A single-seat multicopter needs the right-hand longitudinal member of its welded cabin floor, four a year. Measure y forward from midway between the landing gear's cross tubes, and heights from the floor beams' underside. Four beams, 30 mm square, butt against its inner side at y = -285, 105, 495 and 585; the last lies 1.2 mm higher than the other three, which set the datum. Two skid brackets lie against its outer side, 30 mm outboard of the beam ends, each held by two M8 screws at y = ±382 and ±462, 15 mm up; the screws go in from the cabin side. A 30 mm square pillar stands on it from y = -300 to -270, and a raked one from 557 to 589. A stay that runs up to the square pillar is welded on top at y = -452. In a hard landing each bracket passes on 5.9 kN, upward, from its cross tube at y = ±452.

The tail behind the rear pillar decides the section. The 5.9 kN acts at y = -452, 152 mm behind the pillar's face, and makes 900 N m if the stay is ignored. A 30 x 60 x 3 tube on edge (7,500 mm³) would then see 120 MPa; a 30 x 30 x 3 about 340 MPa. Beside a weld, 6061-T6 yields at about 110 MPa, so I take the deeper tube and count on the stay for the rest.

The 30 mm width fills the space between beam ends and brackets. The tube is sawn square from y = -478 to 600, which leaves 16 mm behind the last screw and carries the front pillar's whole foot.

At each screw a 15 mm hole in the inner wall lets the 13 mm head through. The outer wall has a 9 mm hole, and the head bears on it from inside. The screw therefore clamps one 3 mm wall to the bracket and can't crush the tube. A drilling jig sets all four positions.

The model, in build123d:

```python
"""Right keel. Stands on edge against the inboard faces of the skid brackets; their screws pass the inner wall, and bear on the outer one.
x points outboard and y forward; z = 0 is at the tube's mid-height, 30 above the floor beams' underside."""

from math import cos, radians, tan
from build123d import *

CLEAR = {3: 3.4, 4: 4.5, 5: 5.5, 6: 6.6, 8: 9, 10: 11}
THIN = 1.21
ROOF = (210, 1385)
NOSE_JOINT = 255
NOSE_RAKE = 20
CROSS_Y = 452
KEEL_SCREWS_Y = (-10, 70)
TUBE = 30
TUBE_WALL = 3
BEAM_Z = 483
KEEL_REAR = -478
FORMER_AHEAD = 22
KEEL_H = 60


def joint_y(z):
    return NOSE_JOINT + (ROOF[1] - z) * tan(radians(NOSE_RAKE))


DECK_Z = BEAM_Z + TUBE / 2
KEEL_Z = BEAM_Z + (KEEL_H - TUBE) / 2  # flush with the floor beams underneath
KEEL_SCREWS = [sy * (dy - CROSS_Y) for sy in (1, -1) for dy in KEEL_SCREWS_Y]


def front_y(z):
    """The front face of the frame."""
    return joint_y(z) + (FORMER_AHEAD - THIN) / cos(radians(NOSE_RAKE))


def box_tube(width, height, wall):
    with BuildSketch() as s:
        Rectangle(width, height)
        Rectangle(width - 2 * wall, height - 2 * wall, mode=Mode.SUBTRACT)
    return s.sketch


sx = 1

with BuildPart() as p:
    extrude(Plane.XZ.offset(-KEEL_REAR) * box_tube(TUBE, KEEL_H, TUBE_WALL), amount=KEEL_REAR - front_y(DECK_Z))
    with Locations(*(Pos(-sx * TUBE / 2, y, BEAM_Z - KEEL_Z) * Rot(0, -90 * sx, 0) for y in KEEL_SCREWS)):
        CounterBoreHole(CLEAR[8] / 2, 7.5, 10)

result = p.part
```
